In the nose of a toy drone a micro servo stands on its narrow side in an open cradle. I want a piece that keeps it down and stops it sliding along its output axis; 100,000 a year.

Heights are from the floor, y runs to the tail, x across from the centre. The case is 6.2 mm wide about y -34.8, runs from x -8.3 to 8.7, and its top is at z 36.4. An ear, 0.9 mm thick and 4 mm wide, stands 2.2 mm out of the top at x 2.65.

Behind the servo lies a circuit board with its top at z 30.3. It has 1.6 mm holes at x ±6.6, y -29.1, over posts with 1.1 mm pilot holes. That board needs holding down too. The cover overhead leaves room to z 40 on the centre line; a plug begins at y -26.7.

The camera's drive slips at 9 N mm on the servo's shaft, and that torque tries to roll the case. The piece can be seen through a dark opening.

One bracket can do both jobs: its feet clamp the board, its roof clamps the servo. Two 1.4 x 6 mm screws go through feet and board into the posts. I mould it in black ABS, which disappears behind the opening. The load is small: 9 N mm over half the case's width is about 3 N.

The roof is 9 mm wide and 1.1 mm thick. I mould its underside at z 36.2, 0.2 mm below the top of the case, so that the screws press the roof on the case and the feet's rear ends on the board. At z 36.4 it would have no squeeze: a 0.8 mm board may be 0.08 mm too thick, which alone would lift the roof off the case and leave the servo loose. With such a board, 0.12 mm of squeeze is left. The rear wall, as thick as the roof, comes down to the board. The feet are 3.6 mm wide and 1.8 mm thick and end at y -27.3, clear of the plug. A strip joins them along the foot of the wall.

The ear passes through a slot in the roof, open at the front. The slot is 1.0 mm wide at the top, which holds the 0.9 mm ear lengthwise, and flares to 1.3 mm below, so that the keeper finds the ear as it's lowered.

The part in CadQuery (millimetres):

```python
"""Tilt keeper. Holds the servo down in its cradle."""

import cadquery as cq

WALL = 1.1
DRAFT = 0.6
CAMERA_Y = -49.3
CAMERA_Z = 26
GEAR_M = 0.5
WHEEL_TEETH = 32
PINION_TEETH = 26
DRIVE_Y = CAMERA_Y + GEAR_M * (WHEEL_TEETH + PINION_TEETH) / 2
SERVO_W = 6.2
SERVO_H = 13.5
SERVO_TOP = CAMERA_Z - SERVO_W / 2 + SERVO_H
ROOF_Z = SERVO_TOP - 0.2  # the roof's underside, low enough for the screws to press it on the servo
SERVO_EAR_X = 2.65
SERVO_EAR_T = 0.9
SERVO_EAR_W = 4
KEEPER_X = 4.5
LUG_W = 3.6
LUG_T = 1.8
VIDEO_Z = 29.5
VIDEO_T = 0.8
KEEPER_Z = VIDEO_Z + VIDEO_T
CLEAR = 1.6


def both(x, y):
    return [(x, y), (-x, y)]


KEEPER_SCREWS = both(6.6, -29.1)


def block(x0, x1, y0, y1, root, tip, draft=0.0):
    """A rib or pad that narrows by its draft from the height root to the height tip."""
    return (
        cq.Workplane("XY", origin=((x0 + x1) / 2, (y0 + y1) / 2, root))
        .rect(x1 - x0, y1 - y0)
        .extrude(tip - root, taper=draft)
    )


def holes(places, d, mouth, floor):
    return cq.Workplane("XY", origin=(0, 0, mouth)).pushPoints(places).circle(d / 2).extrude(floor - mouth)


front, back, (lug_x, screw_y) = DRIVE_Y - SERVO_W / 2 + 0.3, DRIVE_Y + SERVO_W / 2 + 0.05, KEEPER_SCREWS[0]
half = SERVO_EAR_T / 2 + 0.06
lug = block(lug_x - LUG_W / 2, lug_x + LUG_W / 2, back + 0.5, screw_y + LUG_W / 2, KEEPER_Z, KEEPER_Z + LUG_T)

result = (
    cq.Workplane("YZ")
    .polyline([
        (front, ROOF_Z),
        (back, ROOF_Z),
        (back + 0.06, KEEPER_Z),
        (back + WALL + 0.1, KEEPER_Z),
        (back + WALL, ROOF_Z + WALL),
        (front, ROOF_Z + WALL),
    ])
    .close()
    .extrude(KEEPER_X + 0.1, both=True)
    .intersect(block(-KEEPER_X, KEEPER_X, front - 1, back + 2, KEEPER_Z, ROOF_Z + WALL, DRAFT))
    .union(lug)
    .union(lug.mirror("YZ"))
    .union(block(-lug_x, lug_x, back + 0.5, back + 2, KEEPER_Z, KEEPER_Z + LUG_T))
    .cut(holes(KEEPER_SCREWS, CLEAR, KEEPER_Z, SERVO_TOP))
    .cut(block(SERVO_EAR_X - half - 0.15, SERVO_EAR_X + half + 0.15, front - 1, DRIVE_Y + SERVO_EAR_W / 2 + 0.3, ROOF_Z, ROOF_Z + WALL, 8))
)
```
